This piece ends the folding part of a drone's arm and swings it into its lock. Stations run outward along the arm's axis from the fold pivot.

- Arm: carbon tube, 30 mm outside, 27 inside, starting at -2; a 3.1 mm hole for a pin at 28, on the pivot's side. Three leads, up to 4 mm thick, pass through.
- Pivot: vertical, 22 mm beside the axis; a bronze bush, 8 mm outside and 24 long, between lugs 24 mm apart.
- Cradle: 36.1 mm bore from -7 to 38, open towards the pivot.
- Locking sleeve, screwed over both: 42.2 mm bore from 10 to 39, then a cone from 36 to 34 mm between 52 and 58.

The rotor lifts 111 N at station 374. The rotor's axis must come out upright. Make 18,000 a year.

At the pivot the rotor's lift gives 42 N m, and 18,000 a year pay for a mould, so I choose glass-filled nylon and machine only what must fit.

The body is 36 mm across, 0.1 mm under the cradle, and ends in the sleeve's cone, which pulls it tight. The cradle leaves one side open, so a keel 6 mm wide stands out there to a 21 mm radius and centres the sleeve.

The tube goes 60 mm deep. Moulding draft would change the glue gap by 0.6 mm over that depth, so the seat is milled straight to 30.2 mm for an even 0.1 mm of glue. A cross hole at station 28 takes a pin that fixes the tube's angle. Behind the tube a 26 mm opening passes the leads.

At the cradle's end the moment is 37 N m. Even without the tube's help, the 2.9 mm wall would see 16 MPa.

The eye is 23.6 mm high, so the bush, not the nylon, touches the lugs. Its hole is reamed.

CAD program (build123d, mm):

```python
"""Tube end."""

import math
from collections import namedtuple
from build123d import *

DRAFT = 1
RIB_DRAFT = 0.6
FOLD_Y = 22
HINGE_FACE = -7
HINGE_SHOULDER = 10
LUG_OUT = 19
BUSH_D = 8
LOCK_CORE = 42
LOCK_L = 28
END_D, END_CONE, END_NOSE, END_NOSE_D, EYE_D, EYE_HALF = 36, 52, 58, 34, 13, 11.8
KEEL_W = 6  # the land that centres the sleeve on the cradle's open side
TUBE_D = 30
TUBE_START = -2
GLUE_LINE = 0.1
TUBE_PIN_D = 3
TUBE_PIN_X = 28
CUT = Mode.SUBTRACT


def tan(angle):
    return math.tan(math.radians(angle))


def oblong(x0, x1, y0, y1):
    return [(x0, y0), (x1, y0), (x1, y1), (x0, y1)]


def outline(points, radius=0):
    """A sketch through the points, its corners rounded."""
    anticlockwise = sum(p[0] * q[1] - p[1] * q[0] for p, q in zip(points, points[1:] + points[:1])) > 0
    with BuildSketch(mode=Mode.PRIVATE) as sketch:
        Polygon(*points[::1 if anticlockwise else -1], align=None)
        if radius:
            fillet(sketch.vertices(), radius)
    return sketch.face()


def pad(points, z0, z1, draft=0, radius=0, on=Plane.XY):
    """An outline extruded from z0 to z1; it narrows that way by its draft."""
    solid = extrude(outline(points, radius), abs(z1 - z0), taper=draft, mode=Mode.PRIVATE).solid()
    return (solid if z1 > z0 else solid.mirror(Plane.XY)).moved(on.offset(z0).location)


def spun(profile, on=Plane.XY):
    """A profile of (radius, height) revolved about the plane's normal."""
    return revolve(outline(profile).moved(Plane.XZ.location), Axis.Z, mode=Mode.PRIVATE).solid().moved(on.location)


def boss(d, z0, z1, draft=0, at=(0, 0), on=Plane.XY):
    """A round boss or core pin, d across at z0, that narrows toward z1 by its draft."""
    return spun([(0, z0), (d / 2, z0), (d / 2 - abs(z1 - z0) * tan(draft), z1), (0, z1)]).moved(on.location * Pos(*at))


def rib_outline(way, thick):
    """Both sides of a rib through these points."""
    normals = [Vector(b[1] - a[1], a[0] - b[0]).normalized() for a, b in zip(way, way[1:])]
    shifts = [(m + n) * (thick / 2 / (1 + m.dot(n))) for m, n in zip(normals[:1] + normals, normals + normals[-1:])]
    right, left = ([(x + side * shift.X, y + side * shift.Y) for (x, y), shift in zip(way, shifts)] for side in (1, -1))
    return right + left[::-1]


def rib(a, b, thick, z0, z1, draft=RIB_DRAFT):
    """A rib from a to b with its root at z0."""
    return pad(rib_outline([a, b], thick), z0, z1, draft)


def block(x0, x1, y0, y1, z0, z1):
    return pad(oblong(x0, x1, y0, y1), z0, z1)


Drilled = namedtuple("Drilled", "at along d depth tapped sink", defaults=[False, 0])
DOWN = (0, 0, -1)


def drill(holes):
    """Cuts the holes that a jig drills after the piece is formed."""
    if holes:
        add([boss(hole.d, 0, hole.depth, on=Plane(hole.at, z_dir=hole.along)) for hole in holes], mode=CUT)
        for hole in holes:
            if hole.sink:
                add(boss(hole.sink, 0, (hole.sink - hole.d) / 2 + 0.1, 45, on=Plane(hole.at, z_dir=hole.along)), mode=CUT)


PIVOT_HOLE = [Drilled((0, FOLD_Y, LUG_OUT), DOWN, BUSH_D, 2 * LUG_OUT + 4)]
CRADLE_END = HINGE_SHOULDER + LOCK_L
TUBE_PIN_HOLE = [Drilled((TUBE_PIN_X, LOCK_CORE / 2, 0), (0, -1, 0), TUBE_PIN_D + GLUE_LINE, 9)]


def tube_seat():
    """The core for the carbon tube and the leads; it leaves stock for boring."""
    mouth = TUBE_D / 2 - 0.1
    return spun([(0, HINGE_FACE), (13, HINGE_FACE), (13.2, TUBE_START), (mouth - (END_NOSE - TUBE_START) * tan(RIB_DRAFT), TUBE_START), (mouth, END_NOSE), (0, END_NOSE)], Plane.YZ)


holes = PIVOT_HOLE + TUBE_PIN_HOLE
bored = True

keel = [(17, 0), (LOCK_CORE / 2, 0), (LOCK_CORE / 2, CRADLE_END - 3), (17, CRADLE_END + 6)]
with BuildPart() as part:
    add(spun([(0, HINGE_FACE), (END_D / 2 - 1.2, HINGE_FACE), (END_D / 2, 0), (END_D / 2, END_CONE), (END_NOSE_D / 2, END_NOSE), (0, END_NOSE)], Plane.YZ))
    add(spun(keel, Plane.YZ) & block(0, END_CONE, 0, FOLD_Y, -KEEL_W / 2, KEEL_W / 2))
    for side in (1, -1):  # the eye
        add([boss(EYE_D, 0, side * EYE_HALF, DRAFT, (0, FOLD_Y)), rib((0, 10), (0, FOLD_Y), 4.4, 0, side * EYE_HALF, DRAFT)])
    add([tube_seat()] + [boss(BUSH_D - 0.7, side * EYE_HALF, 0, DRAFT, (0, FOLD_Y)) for side in (1, -1)], mode=CUT)
    if bored:
        add(boss(TUBE_D + 2 * GLUE_LINE, TUBE_START, END_NOSE, on=Plane.YZ), mode=CUT)
    drill(holes)

result = part.part
```
